Servo drives for an exoskeleton's knee and ankle motors need a carrier. One design should serve two places on each leg.

On the thigh it holds one drive, on the knee two side by side. A drive has a base of 47 x 30 mm with two M3 screws 41 mm apart; the pair stands at a pitch of 30.5 mm. At the knee a box 72 mm square covers them, on four M3 screws at the corners of a 62 mm square.

Both places offer two M4 threads 18 mm apart. On the thigh they lie on the plate's middle, on the knee 22 mm below it. In both cases a drive's flat base lies over them, at least in part.

The drives weigh 38 g each and shed their heat through their bases. Expect the knocks of walking. Twenty a year.

A flat blank with holes does all of this, so it is laser-cut from 6061 sheet, which also spreads the drives' heat. Tapping and countersinking follow in a jig.

The outline is the box's: 72 mm square with 6 mm corners. Thickness is 4 mm, enough for eight M3 threads without nuts behind: four for the drives, four for the box.

Both pairs of mounting holes are in every plate, on the middle and 22 mm below it. Four holes instead of two save a second part number. They are countersunk for M4, since the drives' bases lie flat over the heads. The plate is tumbled to take off the cut edges, then anodised.

The model, in CadQuery:

```python
"""Driver plate."""

import cadquery as cq

CLEAR = {2.5: 2.9, 3: 3.4, 4: 4.5, 5: 5.5, 6: 6.6, 8: 9}
DRIVER_PLATE = 72
DRIVER_PLATE_T = 4
DRIVER_MOUNT = 9
DRIVER_PITCH = 30.5
DRIVER_HOLES = 41
BOX_SCREW = 31
THIGH_MOUNTS, KNEE_MOUNTS = ([(x, y) for x in (-DRIVER_MOUNT, DRIVER_MOUNT)] for y in (0, -22))  # one plate serves on thigh and knee


def countersunk(plate, d, places):
    """For ISO 10642 heads, 2.24 d across."""
    return plate.faces(">Z").workplane(origin=(0, 0, 0)).pushPoints(places).cskHole(CLEAR[d], 2.24 * d, 90)


BOX_SCREWS = [(x, y) for x in (-BOX_SCREW, BOX_SCREW) for y in (-BOX_SCREW, BOX_SCREW)]


def plate_for_drives(mounts):
    plate = (
        cq.Workplane("XY")
        .box(DRIVER_PLATE, DRIVER_PLATE, DRIVER_PLATE_T, centered=(True, True, False))
        .edges("|Z")
        .fillet(6)
    )
    plate = countersunk(plate, 4, mounts)
    return (
        plate.faces(">Z")
        .workplane(origin=(0, 0, 0))
        .rarray(DRIVER_HOLES, DRIVER_PITCH, 2, 2)
        .hole(3)
        .faces(">Z")
        .workplane(origin=(0, 0, 0))
        .pushPoints(BOX_SCREWS)
        .hole(3)
    )


result = plate_for_drives(THIGH_MOUNTS + KNEE_MOUNTS)
```
